Customers bolt their grippers to this part, the last piece of a small robot. Datum: the output face of the last reducer, z toward the tool.
- Reducer output: 32 mm diameter, standing 3 mm proud of a fixed housing whose seal reaches out to 40 mm. Six M3 threads on a 13.5 mm circle, and a 3 mm pin hole 12.5 mm from the axis.
- Tool face at z = 12, to ISO 9409-1-31.5-4-M5: 40 mm h8 spigot, 20 mm H7 recess, four M5 on a 31.5 mm circle, 5 mm H7 pin hole on the same circle.
- Load: 4 kg, its centre 50 mm beyond the tool face; peak torque 15 N m.
- Tools are changed often. Indoors, bare hands.
- 1,000 a year.

Frequent tool changes wear threads and spigot, so I choose C45 with 5 µm of nickel against rust from hands. The part is round and is turned from both ends, then drilled from both.

The six M3 screws sit on a small circle, so their grip is the critical number. Class 12.9 screws at 2 N m clamp with about 3.3 kN each: 6 × 3,300 × 0.15 × 0.00675 = 20 N m, against a peak of 15. Their heads reach 9.5 mm from the axis and so fit inside the 20 mm recess, on a 3 mm floor. The recess is 9 mm deep, which leaves 6 mm above the heads for a tool's spigot.

At the back a 32 mm recess, 2.5 deep, centres the flange on the output. Its rim covers the reducer's seal, with 0.5 mm of clearance. The M5 threads are 8 mm deep, and the tool's pin hole 7.

The model, in build123d:

```python
"""Tool flange."""

import math
from collections import namedtuple
from build123d import *

WRIST_TO_FLANGE = 85
LEAD = 0.5  # lead-in chamfer
Thread = namedtuple("Thread", "pitch core clear head key")
METRIC = {3: Thread(0.5, 2.5, 3.4, 5.5, 2.5), 4: Thread(0.7, 3.3, 4.5, 7, 3), 5: Thread(0.8, 4.2, 5.5, 8.5, 4),
          6: Thread(1, 5, 6.6, 10, 5), 8: Thread(1.25, 6.8, 9, 13, 6), 16: Thread(1.5, 14.5, 16.2, 24, 14)}
Gear = namedtuple("Gear", "size ratio body flange flange_top seat length pilot pilot_h pcd n m out out_pcd out_n out_m centre bore pin grams")
J5_GEAR = Gear(14, 50, 54, 68, 22, 26.5, 26.5, 40, 1.5, 61, 8, 3, 32, 23, 6, 4, 11, 8, 3, 420)
J6_GEAR = J5_GEAR._replace(out_pcd=13.5, out_m=3, centre=0)
PILOT = 2.5  # depth of the recess that centres a link on an output
DOWEL_LENGTH = 8
J6_OUTPUT = 73
FLANGE_SPIGOT = 40
FLANGE_RECESS = 20
FLANGE_PCD = 31.5
FLANGE_PIN = 5  # diameter of the tool's pin hole
FLANGE_FLOOR = 3
Holes = namedtuple("Holes", "places d depth kind")  # kind: drill, ream, sink (flat floor), tap (blind), thread (through) or back (a seat on a wall's far side)
Bore = namedtuple("Bore", "place steps")  # steps from the mouth: (diameter, depth) or (diameter, depth, fit)
Pocket = namedtuple("Pocket", "place corners depth")
Slot = namedtuple("Slot", "place length width depth")  # round-ended, along the place's x
Groove = namedtuple("Groove", "place radius start end width depth")  # an arc about the place, between the middles of its round ends
Skim = namedtuple("Skim", "place corners")  # all above this plane is faced off


def facing(at, out, x_dir=(1, 0, 0)):
    return Location(Plane(origin=at, x_dir=x_dir, z_dir=out))


def above(z, x=0, y=0):
    return Location((x, y, z))


def below(z, x=0, y=0):
    return facing((x, y, z), (0, 0, -1))


def spots(side, level, points):
    return [side(level, *point) for point in points]


def polar(pcd, n, start=0):
    return around(pcd, [start + 360 * k / n for k in range(n)])


def around(pcd, angles):
    return [(pcd / 2 * math.cos(math.radians(a)), pcd / 2 * math.sin(math.radians(a))) for a in angles]


def output_bolts(gear):
    return polar(gear.out_pcd, gear.out_n, 180 / gear.out_n)


def output_pin(gear):
    return [(3.5 - gear.out / 2, 0)]


def clear(m):
    return METRIC[m].clear


def grown(corners, by):
    return [(x, y, r + by) for x, y, r in corners]


def arcs(corners):
    """Start, middle and end of the arc at each corner of an outline, and its radius."""
    normals = [math.atan2(b[1] - a[1], b[0] - a[0]) - math.acos((a[2] - b[2]) / math.dist(a[:2], b[:2])) for a, b in zip(corners, [*corners[1:], corners[0]])]
    found = []
    for k, (x, y, r) in enumerate(corners):
        start = normals[k - 1]
        turn = (normals[k] - start) % math.tau if r > 0 else -((start - normals[k]) % math.tau)
        found.append((*[(x + r * math.cos(start + f * turn), y + r * math.sin(start + f * turn)) for f in (0, 0.5, 1)], r))
    return found


def outline(corners, grow=0):
    with BuildSketch() as sketch:
        if len(corners) == 1:
            with Locations(corners[0][:2]):
                Circle(corners[0][2] + grow)
        else:
            bends = arcs(grown(corners, grow))
            with BuildLine():
                for before, (start, middle, end, _) in zip([bends[-1], *bends], bends):
                    Line(before[2], start)
                    ThreePointArc(start, middle, end)
            make_face()
    return sketch.sketch


def prism(corners, place, z0, z1, grow=0, draft=0):
    """An outline carried from z0 to z1 along a place's axis. It has its size at z = 0 and narrows outward by the draft."""
    ends = [place * Pos(0, 0, z) * outline(corners, grow - draft * z).face() for z in (z0, z1)]
    with BuildPart() as solid:
        if draft:
            loft(ends, ruled=True)
        else:
            extrude(ends[0], z1 - z0, dir=place.z_axis.direction)
    return solid.part


def broken(profile):
    """A half section (diameter, z) with its chamfers, given as a third figure, drawn out."""
    points = []
    for k, (d, z, *edge) in enumerate(profile):
        for other in (profile[k - 1], profile[(k + 1) % len(profile)]) if edge else ():
            f = edge[0] / math.hypot((other[0] - d) / 2, other[1] - z)
            points.append((d + (other[0] - d) * f, z + (other[1] - z) * f))
        if not edge:
            points.append((d, z))
    return points


def turned(profile):
    with BuildPart() as solid:
        with BuildSketch(Plane.XZ):
            with BuildLine():
                Polyline(*[(d / 2, z) for d, z in broken(profile)], close=True)
            make_face()
        revolve(axis=Axis.Z)
    return solid.part


def pillars(places, d, z0, z1, draft=0):
    pillar = turned([(0, z0), (d - 2 * draft * z0, z0), (d - 2 * draft * z1, z1), (0, z1)])
    return [place * pillar for place in places]


def drilled_depth(holes):
    return holes.depth + {"tap": 2 * METRIC.get(holes.d, METRIC[3]).pitch, "ream": 1}.get(holes.kind, 0)


def waste(feature):
    """What a machined feature takes away."""
    if isinstance(feature, Skim):
        return pillars([feature.place], 900, 0, 10)
    if isinstance(feature, Pocket):
        return [prism(feature.corners, feature.place, -feature.depth, 1)]
    if isinstance(feature, Slot):
        reach = (feature.length - feature.width) / 2
        return [prism([(x, 0, feature.width / 2) for x in (reach, -reach)], feature.place, -feature.depth, 1)]
    if isinstance(feature, Groove):
        place, r, start, end, width, depth = feature
        with BuildPart() as groove:
            with BuildSketch():
                with BuildLine(mode=Mode.PRIVATE):
                    middle = CenterArc((0, 0), r, start, end - start)
                SlotArc(middle, width)
            extrude(amount=depth, both=True)
        return [place * groove.part]
    if isinstance(feature, Bore):
        profile, top = [(0, 0)], 0
        for d, depth, *fit in feature.steps:
            profile += [(d + 2 * LEAD, top), (d, top - LEAD)] if fit else [(d, top)]
            profile.append((d, top := -depth))
        return [feature.place * turned([*profile, (0, top)])]
    d, depth = feature.d, feature.depth
    core = {"tap": METRIC.get(d, METRIC[3]).core, "ream": d - 0.2}.get(feature.kind)
    runout = [(core, -depth), (core, -drilled_depth(feature))] if core else []
    mouth = [(d + 0.6, 0), (d, -0.3)] if feature.kind == "ream" else [(d, 0)]
    hole = turned([(0, 0), *mouth, (d, -depth), *runout, (0, -drilled_depth(feature))])
    return [place * hole for place in feature.places]


def machine(features):
    """Cuts faces, then seats, then holes from the part being built."""
    for kinds in (Skim, (Bore, Pocket, Slot, Groove), Holes):
        if cuts := [solid for feature in features.values() if isinstance(feature, kinds) for solid in waste(feature)]:
            add(cuts, mode=Mode.SUBTRACT)


FLANGE_FACE = WRIST_TO_FLANGE - J6_OUTPUT
FLANGE_PROFILE = [(0, 0), (J6_GEAR.out, 0), (J6_GEAR.out, -PILOT, LEAD), (FLANGE_SPIGOT, -PILOT, LEAD), (FLANGE_SPIGOT, FLANGE_FACE, LEAD),
                  (FLANGE_RECESS, FLANGE_FACE, LEAD), (FLANGE_RECESS, FLANGE_FLOOR), (0, FLANGE_FLOOR)]
FLANGE_CUTS = {
    "tool screws": Holes(spots(above, FLANGE_FACE, polar(FLANGE_PCD, 4, 45)), 5, 8, "tap"),
    "tool pin": Holes([above(FLANGE_FACE, FLANGE_PCD / 2)], FLANGE_PIN, 7, "ream"),
    "output screws": Holes(spots(below, 0, output_bolts(J6_GEAR)), clear(J6_GEAR.out_m), FLANGE_FLOOR, "drill"),
    "dowel": Holes(spots(below, 0, output_pin(J6_GEAR)), J6_GEAR.pin, DOWEL_LENGTH / 2 + 1, "ream"),
}
profile = FLANGE_PROFILE
features = FLANGE_CUTS

with BuildPart() as piece:
    add(turned(profile))
    machine(features or {})

result = piece.part
```
